We need the left wall of a quadcopter's electronics bay, to keep grass and fingers out. Datum: deck top z = 0, centre line x = 0, y aft. The top plate's underside is at z = 20, its edge at x = 15.7.

- Standoffs, 5 across, at (11.8, -87), (10.5, 0) and (13, 77). The top plate's screws go into them with medium thread lock. The deck has a 2.4 mm hole at (15.5, 4).
- Boards and leads reach x = 21.3 between y = -62 and -30, and the widest board, with 3 mm corners, x = 21 between y = -67 and -25; elsewhere the bay is narrow.
- Motor leads come in along the deck at y = -84 to -69 and -16 to -5.
- USB plugs enter at (y, z) = (-46, 15) and (45, 6.5).
- Battery straps cross under the top plate at y = -62 to -26 and 9 to 55. A 1.1 mm aerial lead enters just behind.
- An LED strip, 50 x 3.4 x 1.2, is glued to the wall's inner face, centred at (y, z) = (35, 14.8). Its lead plugs into the flight controller.

The boards need cooling air. Owners open the bay often, so no extra screws. -10 to 40 C, 3,000 a year.

With no screws of its own, the panel has to be trapped by what is there. Three eyes, 1.6 mm thick, slip over the standoffs and lie under the top plate, and a 2.2 mm peg drops into the deck hole to hold the lower edge. Lift the top plate, unplug the LED strip, and the panel comes out.

It is injection moulded in PC with a 1.6 mm wall, tough against knocks. Liquid thread lock cracks PC, though, and what is squeezed out at the standoffs can reach the eyes: the top plate's screws there must have a dry nylon patch instead, and be replaced about every fifth opening, since the patch wears. The wall bulges to x = 26.4 beside the boards, clear of their leads, and runs in to 19.3 farther back.

Openings follow the traffic: two notches at the deck for motor leads, two windows for USB plugs, and two gaps 3 mm deep at the top so that the straps pass straight through. The front window runs up into the strap gap, so the front strap has to lie across it, at y = -46, to keep a fingertip out. The ledge under the top plate is cut back behind the rear strap for the aerial lead. Six slots of 5 x 8 mm let air reach the boards.

The model, in CadQuery:

```python
"""Left side panel. Here z = 0 is the floor that the craft stands on; the deck's top, the brief's datum, is at z = 16.5."""

import math
import cadquery as cq

ARM_Z = 7.5
ARM_T = 6
PLATE_T = 3
BAY = 20
CLAMP_Z = ARM_Z + ARM_T
DECK_Z = CLAMP_Z + PLATE_T
TOP_Z = DECK_Z + BAY
STACK_Y = -46
VIDEO_Y = 45
FRONT_POST, MID_POST, REAR_POST = (11.8, -87), (10.5, 0), (13, 77)
TOP_X = 15.7
TOP_END = 81.4
PANEL = [(-91.2, 16, 16), (-82, 17.5, 16.5), (-62, 24.8, 23.4), (-54, 26.4, 23.4), (-28.5, 23.6, 23.4), (-18, 19.3, 19.3), (TOP_END - 0.2, 19.3, 19.3)]
PANEL_T, LUG_T, LUG_R, LUG_HOLE = 1.6, 1.8, 4.2, 5.5
PANEL_PEG, PEG_D, PEG_L, PEG_FOOT = (15.5, 4), 2.2, 2.4, 2.4  # holds the lower edge in the deck
STRAP_GAPS, STRAP_DEEP = [(-62, -26), (9, 55)], 3  # the battery straps pass straight through, under the top plate
COAX_NOTCH = (57.5, 62)  # the upright dipole's lead enters here, clear of the strap
WIRE_NOTCHES = [(-84, -69, 7), (-16, -4.6, 5)]  # from y, to y, height
USB_WINDOWS = [(STACK_Y, 31.4, 13, 11), (VIDEO_Y, 23, 13, 8)]  # for the USB-C plugs of flight controller and video module
PANEL_VENTS = [(y, 23, 5, 8) for y in (STACK_Y - 13, STACK_Y + 13, VIDEO_Y - 21, VIDEO_Y - 12, VIDEO_Y + 12, VIDEO_Y + 21)]


def tan(degrees):
    return math.tan(math.radians(degrees))


def panel_body(inset, inner=0):
    """All that lies between x = inner and the left panel's skin, less inset."""
    sections = [
        cq.Wire.makePolygon(
            [cq.Vector(inner, y, DECK_Z), cq.Vector(low - inset, y, DECK_Z), cq.Vector(high - inset, y, TOP_Z), cq.Vector(inner, y, TOP_Z)],
            close=True,
        )
        for y, low, high in PANEL
    ]
    return cq.Workplane(obj=cq.Solid.makeLoft(sections, True))


def window(y, z, length, height, radius):
    """A cutter along x with rounded corners, centred on (y, z)."""
    return cq.Workplane("YZ", origin=(0, y, z)).rect(length, height).extrude(30).edges("|X").fillet(radius)


def make_lugs():
    front, end, (peg_x, peg_y) = PANEL[0][0], PANEL[-1][0], PANEL_PEG
    fx, mx, rx = (post[0] - LUG_R for post in (FRONT_POST, MID_POST, REAR_POST))
    rim, wall = TOP_X - 1, PANEL[-1][2] - PANEL_T
    shelf_points = [
        (30, front), (fx, front), (fx, FRONT_POST[1] + LUG_R), (rim, FRONT_POST[1] + LUG_R + 1),
        (rim, -LUG_R - 1), (mx, -LUG_R), (mx, LUG_R), (rim, LUG_R + 1),
        (rim, STRAP_GAPS[1][1]), (wall, COAX_NOTCH[0]), (wall, COAX_NOTCH[1]), (rim, COAX_NOTCH[1] + 1),
        (rim, REAR_POST[1] - LUG_R - 1), (rx, REAR_POST[1] - LUG_R), (rx, end), (30, end),
    ]
    shelf = (
        cq.Workplane("XY", origin=(0, 0, TOP_Z))
        .polyline(shelf_points).close()
        .extrude(-2 * LUG_T)
        .edges("|Z").filter(lambda e: e.Center().x < rim - 1)
        .fillet(3)
    )
    foot = (
        cq.Workplane("XY", origin=(peg_x - PEG_FOOT, peg_y, DECK_Z))
        .rect(30 - peg_x + PEG_FOOT, 2 * PEG_FOOT)
        .extrude(2 * LUG_T)
        .translate(((30 - peg_x + PEG_FOOT) / 2, 0, 0))
        .edges("|Z and <X").fillet(2)
    )
    slope = 30 * tan(0.6)
    between = (
        cq.Workplane("XZ")
        .polyline([(0, DECK_Z + LUG_T - slope), (30, DECK_Z + LUG_T), (30, TOP_Z - LUG_T), (0, TOP_Z - LUG_T + slope)]).close()
        .extrude(100, both=True)
    )
    return shelf.union(foot).cut(between)


def make_left_side_panel():
    panel = panel_body(0).cut(panel_body(PANEL_T, inner=-1).cut(make_lugs()))
    panel = panel.cut(cq.Workplane("XY").pushPoints([FRONT_POST, MID_POST, REAR_POST]).circle(LUG_HOLE / 2).extrude(TOP_Z + 1))
    panel = panel.union(cq.Workplane("XY", origin=(*PANEL_PEG, DECK_Z)).circle(PEG_D / 2).extrude(-PEG_L))
    for start, stop, height in WIRE_NOTCHES:
        panel = panel.cut(window((start + stop) / 2, DECK_Z, stop - start, 2 * height, 1.5))
    for start, stop in STRAP_GAPS:
        gap = (
            cq.Workplane("YZ")
            .polyline([(start, TOP_Z + 1), (start + 1, TOP_Z - STRAP_DEEP), (stop - 1, TOP_Z - STRAP_DEEP), (stop, TOP_Z + 1)]).close()
            .extrude(30)
            .edges("|X and <Z").fillet(1.5)
        )
        panel = panel.cut(gap)
    for y, z, length, height in USB_WINDOWS + PANEL_VENTS:
        panel = panel.cut(window(y, z, length, height, 1.4))
    return panel


result = make_left_side_panel()
```
